A connecting rod drives a cutter blade through a hardened steel pin. The rod's eye needs a bearing surface that wears before the pin does.

- Rod: steel, 4 mm thick, with a 14.00 mm hole.
- Pin: 11.96 mm, ground, on the same axis.
- Motion: 17° of swing, up to 12 times a second.
- Force: 135 N at rated torque, 541 N in a mid-stroke jam, square to the axis.
- Lubrication: grease, packed at assembly.
- The pin must slip out by hand for a blade change, from either side.
- Nothing may stand proud of the rod's faces.
- Yearly need: 200.

Swing is too small to roll a bearing's balls right round, so a plain greased bush suits this joint. Phosphor bronze runs well on a hardened pin, and the bush is turned and reamed from bar.

It is as long as the rod is thick, 4 mm. Chamfers of 0.3 mm at both ends of the bore leave 3.4 mm to carry the load. The pressure is 135 / (12 × 3.4) = 3.3 MPa at rated torque and 13 MPa in a jam.

The outside is 14.03 mm, a press fit of 0.03 mm in the hole, with a chamfer at one end to start it. The bore is 12.02 mm, which gives the pin 0.06 mm of play before pressing. Pressing closes the bore a little, so the outside has a close tolerance, js7. The chamfers at both ends let the pin enter from either side.

The model, in OpenSCAD:

```openscad
// Eye bush.

$fn = 96;

SLIP = 0.02;
EDGE = 0.3;
ROD_T = 4;
PIN_D = 12;
EYE_BORE = 14;
EYE_PRESS = 0.03;  // a bronze bush lines each eye

module bush() {
    r_out = (EYE_BORE + EYE_PRESS) / 2;
    r_in = (PIN_D + SLIP) / 2;

    // A fitted bore with its lead-in at both ends; the outside is chamfered at the bottom.
    rotate_extrude()
        polygon([
            [r_in + EDGE, 0],
            [r_out - EDGE, 0],
            [r_out, EDGE],
            [r_out, ROD_T],
            [r_in + EDGE, ROD_T],
            [r_in, ROD_T - EDGE],
            [r_in, EDGE]
        ]);
}

bush();
```
